The screws that hold a racing quadcopter's arms come up through its deck and need threads on top, under the electronics, where nobody can hold a nut. This part provides them all.

Datum: the frame's centre, on the deck's top face, nose toward −y.
- Eight M3 arm screws, at radii of 11 and 30 mm on the two 45-degree diagonals. Their tips reach 3 mm above the deck and must not stand proud.
- Four M3 board posts screw in from above on a 30.5 mm square.
- Two camera cheeks stand on the same deck; their nearest corners are at (±15.6, −22).
- Each arm screw is tightened to 0.6 N·m, about 1,000 N of pull. A knock on an arm adds up to 500 N of prying at an outer screw.
- Wires cross it; damp and grit reach it. Keep it light.
- Quantity: 2,000 a year.

The screw tips settle the thickness: 3 mm brings them flush and gives one diameter of thread. Over a cylinder of π × 3 × 3 = 28 mm², 1,500 N of pull and prying makes about 53 MPa of shear, a third of the 160 or so at which 6061-T6 yields, so a stronger alloy isn't needed.

The part is an X milled from 3 mm sheet with twelve M3 threads, three to a leg. Each thread has a boss of 3.3 mm radius, which leaves 1.8 mm of metal round it. Hollow arcs join the bosses, and a 10 mm square window with rounded corners opens the middle. The slim legs save weight and pass the camera cheeks with about 2 mm to spare.

The threads are countersunk on both faces, because screws enter from below and posts from above. Drilling and tapping come first, while the sheet is whole and stiff, and the outline last. The outer edges and the window are chamfered 0.4 mm for the wires.

The part in FreeCAD (millimetres):

```python
"""X brace. The shared nut of the eight arm screws; its four middle threads are for the electronics stack."""

import math
import FreeCAD as App
import Part
from FreeCAD import Vector

ARM_ANGLES = (-45, 45, 135, 225)  # front left, rear left, rear right, front right
STACK_PITCH = 30.5  # the standard 30.5 x 30.5 M3 pattern of flight and speed controllers
STACK_RADIUS = STACK_PITCH / math.sqrt(2)
INNER_SCREW_RADIUS = 11
OUTER_SCREW_RADIUS = 30
LEG_RADII = (INNER_SCREW_RADIUS, STACK_RADIUS, OUTER_SCREW_RADIUS)
BRACE_THICK = 3
THREAD = 3
THREAD_MOUTH = 3.3
BOSS_RADIUS = 3.3
INNER_WAIST_RADIUS = 7.5
OUTER_WAIST_RADIUS = 3.3
HUB_RADIUS = 9
WINDOW = 10
WINDOW_RADIUS = 2.5
BRACE_CHAMFER = 0.4


def turned(x, y, angle):
    """The point (x, y), turned about the frame's centre."""
    return App.Rotation(Vector(0, 0, 1), angle).multVec(Vector(x, y, 0))


LEG_HOLES = [turned(radius, 0, angle) for angle in ARM_ANGLES for radius in LEG_RADII]


def right_of(a, b):
    """The unit vector that points to the right of the way from a to b."""
    way = b - a
    return Vector(way.y, -way.x, 0).normalize()


def waist(a, b, radius):
    """The start, middle and end of the hollow arc that touches the brace's bosses at a and b, on the right of the way from a to b."""
    reach = BOSS_RADIUS + radius
    right = right_of(a, b)
    centre = (a + b) * 0.5 + right * math.sqrt(reach**2 - (b - a).Length ** 2 / 4)
    start, end = [boss + (centre - boss) * (BOSS_RADIUS / reach) for boss in (a, b)]
    return start, centre - right * radius, end


bosses = [turned(radius, 0, angle) for angle in ARM_ANGLES for radius in (*LEG_RADII, STACK_RADIUS, INNER_SCREW_RADIUS)]
radii = [INNER_WAIST_RADIUS, OUTER_WAIST_RADIUS, OUTER_WAIST_RADIUS, INNER_WAIST_RADIUS, HUB_RADIUS] * len(ARM_ANGLES)
next_bosses = bosses[1:] + bosses[:1]
waists = [waist(a, b, radius) for a, b, radius in zip(bosses, next_bosses, radii)]

edges = []
for hollow, boss, following in zip(waists, next_bosses, waists[1:] + waists[:1]):
    start, end = hollow[2], following[0]
    edges.append(Part.Arc(*hollow).toShape())
    edges.append(Part.Arc(start, boss + right_of(start, end) * BOSS_RADIUS, end).toShape())
brace = Part.Face(Part.Wire(edges)).extrude(Vector(0, 0, BRACE_THICK))

window = Part.makeBox(WINDOW, WINDOW, BRACE_THICK, Vector(-WINDOW / 2, -WINDOW / 2, 0))
window = window.makeFillet(WINDOW_RADIUS, [e for e in window.Edges if e.BoundBox.ZLength > BRACE_THICK / 2])
brace = brace.cut(window)

# all edges of the top and the underside
brace = brace.makeChamfer(BRACE_CHAMFER, [e for e in brace.Edges if e.BoundBox.ZLength < BRACE_THICK / 2])

up, down = Vector(0, 0, 1), Vector(0, 0, -1)
mouth = THREAD_MOUTH / 2  # also the depth of its 90 degree cone
for place in LEG_HOLES:
    top = place + Vector(0, 0, BRACE_THICK)
    brace = brace.cut(Part.makeCylinder(THREAD / 2, BRACE_THICK, place))
    brace = brace.cut(Part.makeCone(mouth, 0, mouth, place, up))
    brace = brace.cut(Part.makeCone(mouth, 0, mouth, top, down))

result = brace
Part.show(result)
```
